This door closes an electrical cabinet on a floor grinding robot, against concrete dust. The cabinet's front is 596 × 794 mm, and its sealing lip lies 22 mm behind the outer face. Positions are from the door's hinged lower corner, 2 mm inside the cabinet's. Two lift-off hinges sit 110 mm from the ends; they fill the edge from 20 mm below to 24 mm above these points, and the door lifts 14 mm to come off. The door carries four 92 mm square filter units at (96 or 496, 95 or 627), a 110 × 10 mm light at (296, 739), a 165 × 82 mm button recess at (296, 630) and a 22 × 105 mm latch at (530, 394). A foam seal pushes back with about 107 N. One hundred are made yearly.

The seal's push is spread round the edge while one latch holds the free side, so the rim has to be stiff. A single sheet of 2 mm DC01, laser cut and folded, gives that without a welded frame. All four edges turn in to a depth of 20 mm, which leaves 2 mm to the cabinet's lip.

The leaf is 592 × 790 mm, with a 2 mm gap all round. The folds stop 5 mm short of each corner, so they do not collide in the press brake.

At each hinge the edge is notched from 42 mm below the hinge point to 26 mm above it. The longer lower part lets the door rise 14 mm off its pins.

The openings for filters, light and latch are 0.2 mm over the nominal size, or a little more, for snap-in fittings. The button recess has its exact size, because its box is welded in behind. The door is powder coated after welding.

The model, in build123d:

```python
"""Power door."""

from collections import namedtuple
from build123d import *

SHEET = 2
HALF = 455
TAIL = 1266
UNDER = 260
BROW_Y = 478
KNEE_Y = -148
RAIL = (50, 50, 8, 10)  # width, height, wall, corner radius; the wall takes M8 threads
DECK_T = 10
DECK_Z = UNDER + RAIL[1]
FLOOR_Z = DECK_Z + DECK_T
RIGHT = Location(Plane((-HALF, 0, 0), (0, 1, 0), (1, 0, 0)))
LEFT = Location(Plane((HALF, 0, 0), (0, -1, 0), (-1, 0, 0)))
REAR = Location(Plane((0, TAIL, 0), (1, 0, 0), (0, -1, 0)))
Cabinet = namedtuple("Cabinet", "wall u v width height depth bolts slot")
CABINETS = {
    "Power": Cabinet(LEFT, -448, 643, 596, 794, 235, ((48, 548), (47, 747)), (298, 490)),
    "Drive": Cabinet(RIGHT, KNEE_Y, 643, 596, 794, 235, ((48, 548), (47, 747)), (298, 490)),
    "Blower": Cabinet(RIGHT, BROW_Y, 920, 600, 668, 235, ((62, 538), (45, 608)), (410, 220)),
    "Control": Cabinet(REAR, -20, 743, 457, 845, 220, ((50, 407), (57, 777)), (200, 260)),
    "Locker": Cabinet(RIGHT, BROW_Y, FLOOR_Z, 279, 598, 235, None, None),
}
DOOR_DEPTH = 20
DOOR_GAP = 2
HINGE_END = 110
LATCH_EDGE = 62
VENT_HOLE = 92
Door = namedtuple("Door", "latch fans outlets light pocket buttons")
DOORS = {  # places from the hinged lower corner
    "Power": Door(394, ((96, 95), (496, 95)), ((96, 627), (496, 627)), (296, 739), (296, 630, 165, 82), ((338, 630), (254, 630))),
    "Blower": Door(329, ((98, 99), (498, 99)), ((98, 502), (498, 502)), (298, 616), (298, 506, 165, 82), ((340, 506), (256, 506))),
    "Control": Door(418, ((96, 95), (340, 95)), ((340, 667),), (224, 791), (160, 670, 226, 142), ((215, 705), (125, 705), (125, 637), (215, 637))),
    "Locker": Door(350, (), (), None, None, ()),
}
Z = Vector(0, 0, 1)


def door_size(name):
    return CABINETS[name].width - 2 * DOOR_GAP, CABINETS[name].height - 2 * DOOR_GAP


def hinge_heights(name):
    return HINGE_END, door_size(name)[1] - HINGE_END


CUT = Mode.SUBTRACT


def outline(points, plane=Plane.XY):
    """A sketch through (x, y) or (x, y, corner radius)."""
    with BuildSketch(plane) as sketch:
        Polygon(*[p[:2] for p in points], align=None)
        for x, y, *radius in points:
            if radius and radius[0]:
                fillet(sketch.vertices().sort_by_distance((x, y, 0))[0], radius[0])
    return sketch.sketch


def plate(points, thickness, plane=Plane.XY, mode=Mode.ADD):
    extrude(outline(points, plane), thickness, plane.z_dir, mode=mode)


def block(x0, x1, y0, y1, z0, z1, mode=Mode.ADD):
    with Locations((min(x0, x1), min(y0, y1), min(z0, z1))):
        Box(abs(x1 - x0), abs(y1 - y0), abs(z1 - z0), align=Align.MIN, mode=mode)


def pad(width, height, z0, z1, radius=0, at=((0, 0),), mode=Mode.ADD):
    with BuildSketch(Plane.XY.offset(z0)) as sketch:
        with Locations(*at):
            RectangleRounded(width, height, radius) if radius else Rectangle(width, height)
    extrude(sketch.sketch, z1 - z0, mode=mode)


def strip(points, t, radius=None):
    """The outline of a bent strip: one face runs through the points, the metal lies on their left."""
    radius, ways = radius or t, [(Vector(b) - Vector(a)).normalized() for a, b in zip(points, points[1:])]
    near, far = [], []
    for p, a, b in zip(points, [ways[0], *ways], [*ways, ways[-1]]):
        turn, shift = a.cross(b).Z, Z.cross(a + b) * (t / (1 + a.dot(b)))
        near.append((*p, 0 if abs(turn) < 1e-6 else radius + t * (turn > 0)))
        far.append((p[0] + shift.X, p[1] + shift.Y, 0 if abs(turn) < 1e-6 else radius + t * (turn < 0)))
    return near + far[::-1]


def flange(start, end, height, t=SHEET, inset=None, radius=None):
    """Folds the edge start-end of a plate, which lies on its left, up to height; a relief stays at both ends."""
    way, radius = Vector(end) - Vector(start), radius or t
    plane, root = Plane(start, Z.cross(way), way), radius + t + t / 2
    inset = root if inset is None else inset
    plate([(-1, -1), (root, -1), (root, t + 1), (-1, t + 1)], way.length, plane, CUT)
    plate(strip([(0, height), (0, 0), (root, 0)], t, radius), way.length - 2 * inset, plane.offset(inset))


name = "Power"

(width, height), fit = door_size(name), DOORS[name]
rim = [(0, 0), (width, 0), (width, height), (0, height)]
with BuildPart() as leaf:
    block(0, width, 0, height, 0, SHEET)
    for a, b in zip(rim, rim[1:] + rim[:1]):
        flange(a, b, DOOR_DEPTH)
    for v in hinge_heights(name):
        block(0, 5, v - 42, v + 26, 0, DOOR_DEPTH, CUT)
    pad(22.2, 106, 0, SHEET, 3, [(width - LATCH_EDGE, fit.latch)], CUT)
    if fit.light:
        pad(VENT_HOLE + 0.2, VENT_HOLE + 0.2, 0, SHEET, 3, fit.fans + fit.outlets, CUT)
        pad(110.2, 10.2, 0, SHEET, 2, [fit.light], CUT)
        pad(*fit.pocket[2:], 0, SHEET, 2, [fit.pocket[:2]], CUT)

result = leaf.part
```
